Near each end of a delivery robot's flanks a 12 mm blue lamp sits flush in the cover, and a tinted window over it should make a mark that points to the nearest end, 800 a year. The flat field around the lamp is 160 mm high and ends in a half circle of 80 mm radius, whose centre lies 57 mm back toward the robot's middle and 4 mm below the lamp. Whatever is fitted there may add 2 mm to the flank, gets wiped daily and is brushed by passing beds.

A mark that points is a chevron. Its tip lies over the lamp, 18 mm wide, so the 12 mm light is covered with 3 mm to spare at each side. Two arms sweep back 90 mm and spread to 136 mm, and the outline keeps inside the rounded end of the field.

Upper and lower halves are mirror images. Turned half round, the same lens therefore points the other way and serves both ends of a flank.

It is tinted acrylic, 1.5 mm thick, laser cut. Flat sheet needs no mould, and with a thin bond line it stays inside the 2 mm allowed. It is glued on, so there are no screw heads to catch a cloth. The tip's outer corners are rounded to 14 mm, the inner ones to 6, and the ends of the arms to 1.

CAD program (build123d, mm):

```python
"""Marker lens. The tinted lens that each marker lamp shines through."""

from build123d import *

LENS_T = 1.5
CHEVRON = [(9, 30), (-4, 44), (-90, 68), (-90, 56), (-16, 35), (-9, 27)]    # upper half of a marker lens


def outline(points, radii=0):
    """A polygon with one corner radius, or one for each corner."""
    radii = radii if isinstance(radii, (list, tuple)) else [radii] * len(points)
    with BuildSketch() as sketch:
        with BuildLine():
            Polyline(*points, close=True)
        make_face()
        for point, radius in zip(points, radii):
            if radius:
                fillet(sketch.vertices().sort_by_distance((*point, 0))[0], radius)
    face = sketch.sketch.face()
    return face if face.normal_at().Z > 0 else -face


radii = [14, 14, 1, 1, 6, 6]
with BuildPart() as lens:
    extrude(outline([*CHEVRON, *[(x, -y) for x, y in CHEVRON[::-1]]], radii + radii[::-1]), amount=LENS_T)

result = lens.part
```
